This part ends the removable port wing of a foam drone, where users push it onto the centre section again and again.

Datum: x to port from the centreline, y aft of the leading edge, z up from the ground. The foam wing starts at x 315; the centre section's face is at x 297, and 0.3 mm must stay free. The outline is the wing's: 305 mm chord from z 165 in front to z 141 behind, 36 mm thick, 12 mm camber.

Carbon spars of 11.9 mm (y 75, z 167) and 9.9 mm (y 200, z 158.5) pass through and are glued. A plug, 22 × 9 × 14 mm, sits at y 134, z 166, flush with the face. On top, at y 100, a spring leaf reaches over from the centre section. Its underside is at z 188, and it has a window 5 mm wide from x 300.6 to 306.15 to hook into; it lifts 1.4 mm. It must hold 12 N. The opposite face has a small moulding stub at y 160, z 163, and at y 182 a hollow 8.6 mm wide and 8 mm deep, which leaves room for a stub on this part. Sunlight, knocks; 400 a year.

Foam would crumble at a joint used this often, so the wing gets a hard cap. It has an aerofoil outline, spar sleeves and a plug seat in one piece, which suits injection moulding. ASA stands sunlight.

It is a shell 17.7 mm deep, with a 1.6 mm face and open toward the wing. All walls run along x with draft, so a core forms the inside. Each spar gets a sleeve with about 3 mm of wall, tied to the skin above and below by a web of about 2 mm. A box holds the plug.

On top stands a barb 4.4 mm wide, for the leaf's window. Its ramp lifts the leaf to z 189.4, and its sheer face at x 306 holds it. Behind that, a land at z 188.2 keeps the leaf slightly bent, so it doesn't rattle. The sheer face looks toward the wing and would lock the outer mould half, which draws off the other way, so a slide from above forms barb and land.

A dimple 0.8 mm deep and 6 mm across at its floor takes the opposite stub, which could otherwise keep the wing from going home. This part's own stub belongs at y 182, z 163, where it faces the hollow.

The part in build123d (millimetres):

```python
"""Port outer rib. Caps the outer wing; its barb takes the catch."""

import math
from build123d import *

PORT = 1
X, Y, Z = Vector(1, 0, 0), Vector(0, 1, 0), Vector(0, 0, 1)
CUT = Mode.SUBTRACT
GLUE, DRAFT = 0.1, 1
EDGE = 3  # the thinnest trailing edge that foam fills
ROOT = (0, 165, 305, 141, 36, 12)
JOINT_X = 297
WING_X = 315
MAIN_SPAR, REAR_SPAR = (75, 167, 12, 140, 790), (200, 158.5, 10, 180, 500)
SPARS = (MAIN_SPAR, REAR_SPAR)
PLUG_Y, PLUG_Z, PLUG = 134, 166, (22, 9, 14)
RIB_WALL = 1.6
RIB_GAP = 0.3
RIB_STATIONS = [0.01, 0.025, 0.05, 0.1, 0.2, 0.3, 0.4, 0.5, 0.6, 0.7, 0.8, 0.9, 0.97]  # of the chord
CATCH_Y = 100
CATCH_Z = 188
CATCH_X = (281, 310)
BARB_X = (301, 306)
CATCH_PRELOAD = 0.2
BOOM_BOLTS = (48, 182)
SPRUE_Y, SPRUE_Z = (160, BOOM_BOLTS[1]), 163  # moulding stubs: the centre section's, which faces the dimple, and this part's own, which faces a hollow in the centre section
DIMPLE_D, DIMPLE_H = 6, 0.8


def about(middle, size):
    return middle - size / 2, middle + size / 2


def outline(points, radius=0):
    with BuildSketch() as sketch:
        with BuildLine():
            Polyline(*points, close=True)
        make_face()
        if radius:
            fillet(sketch.vertices(), radius)
    return sketch.sketch


def oblong(u, v, radius=0):
    return outline([(u[0], v[0]), (u[1], v[0]), (u[1], v[1]), (u[0], v[1])], radius)


def disc(u, v, d):
    with BuildSketch() as sketch:
        with Locations((u, v)):
            Circle(d / 2)
    return sketch.sketch


def prism(plane, shape, span, draft=0):
    with BuildPart() as part:
        with BuildSketch(plane.offset(span[0])):
            add(shape)
        extrude(amount=span[1] - span[0], taper=draft)
    return part.part.solid()


def handed(shape, side):
    return shape if side == PORT else shape.mirror(Plane.YZ)


def foil_point(row, s, face, edge=EDGE):
    """On a NACA four-digit section, s of the chord back; face: 1 above, -1 below, 0 the mean line."""
    x, y0, z0, y1, z1, thick, camber = row
    mean = (0.8 * s - s * s) / 0.16 if s < 0.4 else (0.2 + 0.8 * s - s * s) / 0.36
    half = 5 * thick * (0.2969 * math.sqrt(s) - 0.126 * s - 0.3516 * s ** 2 + 0.2843 * s ** 3 - 0.1036 * s ** 4) + edge / 2 * s
    return Vector(x, y0 + s * (y1 - y0), z0 + s * (z1 - z0) + camber * mean + face * half)


def foil(row, edge=EDGE, count=10):
    points = [foil_point(row, (k / count) ** 2, 1 if k < 0 else -1, edge) for k in range(-count, count + 1)]
    return Wire([Edge.make_spline(points, parameters=list(range(len(points)))), Edge.make_line(points[-1], points[0])])


def rib_section(x, inset):
    front, front_z, back, back_z, thick, camber = ROOT
    return x, front + inset, front_z, back - inset, back_z, thick - 2 * inset, camber


def rib_ends(rim, face):
    """Station and draft inset at the open rim and at the closed face."""
    return (rim, 0), (face, abs(face - rim) * math.tan(math.radians(DRAFT)))


def rib_body(rim, face):
    return Solid.make_loft([foil(rib_section(x, inset), EDGE - 2 * inset) for x, inset in rib_ends(rim, face)], ruled=True)


def rib_hollow(rim, floor):
    def section(x, inset):
        points = [foil_point((x, *ROOT), s, face) - Z * face * (RIB_WALL + 0.2 + 1.1 * inset) + Y * inset * (1 - 2 * s) for face in (1, -1) for s in RIB_STATIONS[::face]]
        upper, lower = (Edge.make_spline(half, parameters=RIB_STATIONS) for half in (points[:len(RIB_STATIONS)], points[:len(RIB_STATIONS) - 1:-1]))
        return Wire([upper, Edge.make_line(upper @ 1, lower @ 1), lower, Edge.make_line(lower @ 0, upper @ 0)])
    return Solid.make_loft([section(x, inset) for x, inset in rib_ends(rim, floor)], ruled=True)


def drawn(shape, start, end, draft=DRAFT):
    """Along x, slimmer toward the end."""
    return prism(Plane.YZ, shape, (start, end), draft)


def rib_fittings(rim, face, socket_end):
    """Left standing in the hollow: a web and a sleeve at each tube, and the plug's box."""
    return [*(drawn(oblong(about(y, RIB_WALL + 0.4), (135, 195)), face, rim, 0.8) for y, *_ in SPARS),
            *(drawn(disc(y, z, d + 6.4), face, rim, 0.8) for y, z, d, *_ in SPARS),
            drawn(oblong(about(PLUG_Y, PLUG[0] + 4.4), about(PLUG_Z, PLUG[1] + 4.4)), face, socket_end)]


def rib_openings(rim, face, over, tube_end):
    return [*(drawn(disc(y, z, d + over), tube_end, rim, -0.6) for y, z, d, *_ in SPARS),
            drawn(oblong(about(PLUG_Y, PLUG[0] + 0.2), about(PLUG_Z, PLUG[1] + 0.2)), face, rim, -0.6)]


def barb():
    """Behind it is a land, on which the catch presses."""
    land, end = CATCH_Z + CATCH_PRELOAD, CATCH_X[1] - 1
    ramp = [(BARB_X[0], CATCH_Z - 1.8), (end, CATCH_Z - 1.8), (end, land), (BARB_X[1], land), (BARB_X[1], CATCH_Z + 1.4), (BARB_X[1] - 1.5, CATCH_Z + 1.4), (BARB_X[0], CATCH_Z - 0.4)]
    return prism(Plane.XZ, outline(ramp), about(-CATCH_Y, 4.4))


def outer_rib_outside():
    return rib_body(WING_X, JOINT_X + RIB_GAP)


def dimple(wall=0):
    """Takes the moulding stub on the centre section's face, so that the wing goes home; grown by a wall, it is the dimple's back"""
    floor, depth = (DIMPLE_D + wall) / 2, DIMPLE_H + wall
    return Solid.make_cone(floor + depth, floor, depth, Plane((JOINT_X + RIB_GAP, SPRUE_Y[0], SPRUE_Z), z_dir=X))


def outer_rib_cores():
    face = JOINT_X + RIB_GAP
    return [rib_hollow(WING_X, face + RIB_WALL).cut(*rib_fittings(WING_X, face, face + PLUG[2]), dimple(RIB_WALL)), *rib_openings(WING_X, face, GLUE / 2, face)]


side = PORT
outside = outer_rib_outside() + barb()
hollows = [*outer_rib_cores(), dimple()]
side = side

with BuildPart() as piece:
    add(outside)
    for hollow in hollows:
        add(hollow, mode=CUT)

result = handed(piece.part, side)
```
